- Closes the gap between the floor and a litter tray behind a scrubber's rear brush, so that litter doesn't escape under the tray.
- Datum: the floor, with new brushes at work.
- The tray's front wall is flat, upright and 912 mm wide. It starts 76 mm above the floor, and its opening for litter begins at 108 mm. Below the wall the tray slopes back to its bottom at 62 mm.
- Five M6 threads in the wall, 94 mm above the floor: one in the middle, the others 200 and 400 mm to each side. The tray is moulded in polyethylene, and its size scatters by about 0.8 % either way, so the outermost threads may lie 3.2 mm off.
- The new brush turns 7.5 mm in front of the wall.
- As the brushes wear, the tray sinks by up to 22 mm.
- It meets water, cleaning agents and grit.
- One a machine, 400 a year.

The tray sinks by 22 mm over the brushes' life, so anything that closes the gap when new must later fold against the floor. That calls for a soft flap. I use 3 mm EPDM sheet, which stands water and cleaning agents, cut with a steel-rule die.

The flap is a rectangle, 892 mm wide and 104 mm high. It ends 2 mm above the floor when the brushes are new, so at first it doesn't drag. About 74 mm hang free below the wall, long enough to bend back easily when the tray has sunk.

Its top lies at 106 mm, 2 mm under the opening, so it doesn't stand in the litter's way. At each end, once it is stretched over its screws, it stops about 6 mm short of the tray's corner.

Five 6.6 mm holes lie 12 mm below the top edge. The 3 mm corner radii keep the die simple.

The outer holes lie 198 and 396 mm from the middle, a little closer than the tray's threads. With holes at 200 and 400 mm, on a tray that comes out 0.8 % small, the flap has about 1.5 mm too much length between neighbouring screws and bulges forward by some 10 mm, which opens a gap for litter behind it and lets the brush rub on it. Even on that tray the threads lie at 198.4 and 396.8 mm, just outside my holes. So the flap is pulled straight on every tray, stretched by 2 % at most, and lies flat. It is screwed on from the middle outward, and stretched by hand.

The model, in CadQuery:

```python
"""Tray lip."""

import cadquery as cq

CLEAR = {3: 3.4, 4: 4.5, 5: 5.5, 6: 6.6, 8: 9, 10: 11, 12: 13.5}
TRAY_HALF = 456
TRAY_Y = (775, 885)
LIP_HOLES = [(x, 94) for x in (-396, -198, 0, 198, 396)]  # before it is stretched over the screws, at 200 and 400

lip = (
    cq.Workplane("XZ", origin=(0, TRAY_Y[0], 0))
    .moveTo(0, (2 + 106) / 2)
    .rect(2 * (TRAY_HALF - 10), 106 - 2)
    .extrude(3)
    .edges("|Y")
    .fillet(3)
    .faces("<Y")
    .workplane(origin=(0, 0, 0))
    .pushPoints(LIP_HOLES)
    .hole(CLEAR[6])
)

result = lip
```
